The rear arms of a spraying drone fold on this block, which ends the rear beam. Datum: centre of the joint face; x towards the hinge pin, y along the pin, z outward.

- Beam: welded aluminium box, mitred end 78 x 70 mm, at z -28. The block is rolled 9° about z, opposite ways left and right, and stands with y up on the right and y down on the left; one part must serve both.
- Pin: 10 mm shoulder, y ±35, at x 52, z 0. The arm's knuckle is 22 mm across and 51.9 mm long.
- Clamp bolt: eye 18 mm across, 9 mm wide, on an 8 x 24 mm pin at x -39, y -25, z -11.5.
- Latch plate: two M4 at x -32.5, y ±9.5, z -5.5. The latch's hook, 4 mm thick at y 0, reaches in to z -20 through the wall opposite the pin.
- Sensor: M3 at x -27.5, y 0, z -21.
- An upright antenna with an M8 stud on top.
- Cables and a hose pass through the middle and need a way 40 mm wide, as they shift when the arm folds.
- Arm bending: 340 N m at peak.
- 10,000 a year.

The block must weld to an aluminium beam and carry 340 N m, so it is 6061-T6. Beside the weld the T6 temper is lost and the yield strength falls to about 110 MPa; spread over the beam's end, with its 2 mm walls, the 340 N m make less than 30 MPa. At 10,000 a year a forging gives the cup shape with 3° draft, and only fits, slots and threads are machined.

Two lugs, each 9 mm thick, stand 52 mm apart. That leaves the 51.9 mm knuckle 0.1 mm of play. Both lugs are reamed 10.02 mm in line. The floor between them is milled to z -11.5, which clears the knuckle's 11 mm radius by 0.5 mm.

Behind the joint face the block is a cup with walls from 4 mm and a 7 mm floor. A 50 mm opening in the floor passes the cables and the hose. A 10 mm slot takes the clamp bolt's eye, a 6 mm gap in the wall lets the latch's hook in, and a raised pad carries the latch plate's threads.

The top and bottom are ridged, with facets sloping 9°. Whichever way the block is rolled, one facet lies level on top. Each of the two has an M8 thread, so one part serves both sides.

The model, in CadQuery:

```python
"""Rear hinge block."""

import math
import cadquery as cq

BOTH = (-1, 1)
DOWN = (0, 0, -1)
COARSE = {3: 0.5, 4: 0.7, 5: 0.8, 6: 1, 8: 1.25, 10: 1.5}
DOWEL_PRESS = 0.02  # the seats of the ISO 2338 m6 pins are reamed under size


def sin(degrees):
    return math.sin(math.radians(degrees))


def cos(degrees):
    return math.cos(math.radians(degrees))


def tan(degrees):
    return math.tan(math.radians(degrees))


def grid(xs, ys):
    return [(x, y) for x in xs for y in ys]


def pair(half, middle=0):
    return middle - half, middle + half


def rect(x0, x1, y0, y1):
    return [(x0, y0), (x1, y0), (x1, y1), (x0, y1)]


def centred(width, height, x=0, y=0):
    return rect(*pair(width / 2, x), *pair(height / 2, y))


def symmetric(right):
    """The whole outline from its right half, which is listed upward."""
    return [*right, *((-x, y) for x, y in reversed(right) if x)]


HINGE_ROLL = 9  # the pins lean, so that the front arms fold over the rear ones
FORGE_DRAFT = 3
BLOCK_L, BLOCK_FLOOR, BLOCK_WALL, BLOCK_RIDGE, BLOCK_FACET = 28, -21, 4, 51, 28
BLOCK_EAVE = BLOCK_RIDGE - BLOCK_FACET * tan(HINGE_ROLL)
BLOCK = symmetric([(0, -BLOCK_RIDGE), (BLOCK_FACET, -BLOCK_EAVE), (48, -28), (48, 28), (BLOCK_FACET, BLOCK_EAVE), (0, BLOCK_RIDGE)])
PIN_X = 52
PIN_D = 10
KNUCKLE_R = 11
LUG_IN, LUG_OUT, LUG_FLOOR, LUG_CUT_X = 26, 35, -11.5, (20, 44)
KEEPER_Z = -5.5
KEEPER_SCREWS = grid((-32.5,), pair(9.5))
LEVER_GAP = 6
LOCK_AT = (-39, -25)
LOCK_D = 8
LOCK_PIVOT = -11.5
LOCK_BOSS = rect(-49, -27, -41, -14)
SENSOR_AT, SENSOR_FACE = (-27.5, 0), -35
ANTENNA_Z = -12


def inset(points, by):
    """The anticlockwise outline moved inward."""
    moved = []
    for before, corner, after in zip(points[-1:] + points, points, points[1:] + points[:1]):
        a = (cq.Vector(*corner) - cq.Vector(*before)).normalized()
        b = (cq.Vector(*after) - cq.Vector(*corner)).normalized()
        shift = by / (1 + a.dot(b))
        moved.append((corner[0] - (a.y + b.y) * shift, corner[1] + (a.x + b.x) * shift))
    return moved


def prism(points, radius, z0, z1, draft=0):
    """An outline extruded from z0 to z1; draft narrows it on the way."""
    outline = cq.Sketch().polygon([*points, points[0]])
    if radius:
        outline = outline.vertices().fillet(radius)
    return cq.Workplane("XY", origin=(0, 0, z0)).placeSketch(outline).extrude(z1 - z0, taper=draft)


def tap_drill(d, depth):
    """The core size of a tapped hole, and how deep a blind one is drilled at that size."""
    pitch = COARSE[d]
    return round(d - pitch + 0.001, 1), depth + 2 * pitch


def drill(at, along, d, depth, kind):
    """The material that a hole removes, as a profile of (radius, depth) revolved about its axis."""
    profile = [(0, -1), (d / 2, -1)]
    if kind == "dowel":
        deep = depth + 1.3
        profile += [(d / 2, deep), (0, deep + 0.3 * d)]
    elif kind == "blind":
        core, deep = tap_drill(d, depth)
        profile += [(d / 2, depth), (core / 2, depth), (core / 2, deep), (0, deep + 0.3 * core)]
    else:
        profile += [(d / 2, depth), (0, depth)]
    mouth = cq.Plane(at, normal=along)
    section = cq.Plane(at, mouth.xDir, mouth.yDir * -1)
    return cq.Workplane(section).polyline(profile).close().revolve(360, (0, 0), (0, 1))


PIN_HOLE = ((PIN_X, LUG_OUT, 0), (0, -1, 0), PIN_D + 0.02, 2 * LUG_OUT, "ream")
KEEPER_HOLES = [((x, y, KEEPER_Z), DOWN, 4, 10, "blind") for x, y in KEEPER_SCREWS]
LOCK_HOLE = ((LOCK_AT[0], -40, LOCK_PIVOT), (0, 1, 0), LOCK_D - DOWEL_PRESS, 25, "dowel")
SENSOR_HOLE = ((*SENSOR_AT, BLOCK_FLOOR), DOWN, 3, BLOCK_L + BLOCK_FLOOR, "tap")
FACET_Y = (BLOCK_RIDGE + BLOCK_EAVE) / 2 - (BLOCK_L + ANTENNA_Z) * tan(FORGE_DRAFT)
ANTENNA_HOLES = [((-BLOCK_FACET / 2, side * FACET_Y, ANTENNA_Z), (sin(HINGE_ROLL), -side * cos(HINGE_ROLL), 0), 8, 12, "tap") for side in BOTH]  # one above and one below, so that the same block serves both sides
REAR_BLOCK_HOLES = [PIN_HOLE, LOCK_HOLE, *KEEPER_HOLES, SENSOR_HOLE, *ANTENNA_HOLES]
LUG_CUTTER, LOCK_CUT = 10, 17


def hinge_block_blank():
    rim = [(min(x, PIN_X - KNUCKLE_R - 0.5), y) for x, y in inset(BLOCK, BLOCK_L * tan(FORGE_DRAFT) + BLOCK_WALL)]
    foot = KNUCKLE_R / cos(FORGE_DRAFT) + BLOCK_L * tan(FORGE_DRAFT)
    flank = (KNUCKLE_R * cos(FORGE_DRAFT), KNUCKLE_R * sin(FORGE_DRAFT))
    block = (
        cq.Workplane("XZ")
        .moveTo(PIN_X - flank[0], flank[1])
        .lineTo(PIN_X - foot, -BLOCK_L)
        .lineTo(PIN_X + foot, -BLOCK_L)
        .lineTo(PIN_X + flank[0], flank[1])
        .threePointArc((PIN_X, KNUCKLE_R), (PIN_X - flank[0], flank[1]))
        .close()
        .extrude(2 * LUG_OUT, both=True)
        .intersect(prism(centred(60, 2 * LUG_OUT + 5.6, PIN_X), 0, -BLOCK_L, 12, FORGE_DRAFT))
        .cut(prism(centred(60, 2 * LUG_IN - 1.4, PIN_X), 0, 12, LUG_FLOOR + 1, 5))
        .union(prism(BLOCK, 6, -BLOCK_L, 0, FORGE_DRAFT))
    )
    pocket = prism(rim, 5, 0, BLOCK_FLOOR, 5).faces("<Z").edges().fillet(2.5)
    block = block.cut(pocket)
    for side in BOTH:  # thread for the antenna
        block = block.union(prism(centred(16, 8, -BLOCK_FACET / 2 + 1, side * (FACET_Y - 7)), 3, BLOCK_FLOOR, -3, FORGE_DRAFT))
    height = BLOCK_L + BLOCK_FLOOR
    cable_way = cq.Solid.makeCone(25, 25 + height * tan(10), height, cq.Vector(4, 0, -BLOCK_L), cq.Vector(0, 0, 1))
    return (
        block.union(prism(rect(-45, -27, -24, 17), 3, BLOCK_FLOOR, KEEPER_Z, FORGE_DRAFT))
        .union(prism(LOCK_BOSS, 5, -BLOCK_L, 0, FORGE_DRAFT))
        .cut(cq.Workplane(obj=cable_way))
    )


lug_sides = (
    cq.Workplane("XY", origin=(0, 0, LUG_FLOOR))
    .pushPoints([(70, side * (LUG_OUT + LUG_CUTTER / 2)) for side in BOTH])
    .slot2D(2 * (70 - LUG_CUT_X[1]) + LUG_CUTTER, LUG_CUTTER)
    .extrude(30)
)
floor = cq.Workplane("XY", origin=(0, 0, BLOCK_FLOOR))
sensor_slot = floor.center(*SENSOR_AT).slot2D(2 * (SENSOR_AT[0] - SENSOR_FACE) + LUG_CUTTER, LUG_CUTTER).extrude(-BLOCK_FLOOR)
lock_slot = floor.center(*LOCK_AT).slot2D(2 * LOCK_CUT + LUG_CUTTER, LUG_CUTTER).extrude(-BLOCK_FLOOR)

block = (
    hinge_block_blank()
    .cut(prism(rect(LUG_CUT_X[0], 80, *pair(LUG_IN)), 0, LUG_FLOOR, 15))
    .cut(lug_sides)
    .cut(prism(rect(-60, SENSOR_FACE, *pair(LEVER_GAP / 2)), 0, BLOCK_FLOOR, 1))
    .cut(sensor_slot)
    .cut(lock_slot)
)
for hole in REAR_BLOCK_HOLES:
    block = block.cut(drill(*hole))

result = block
```
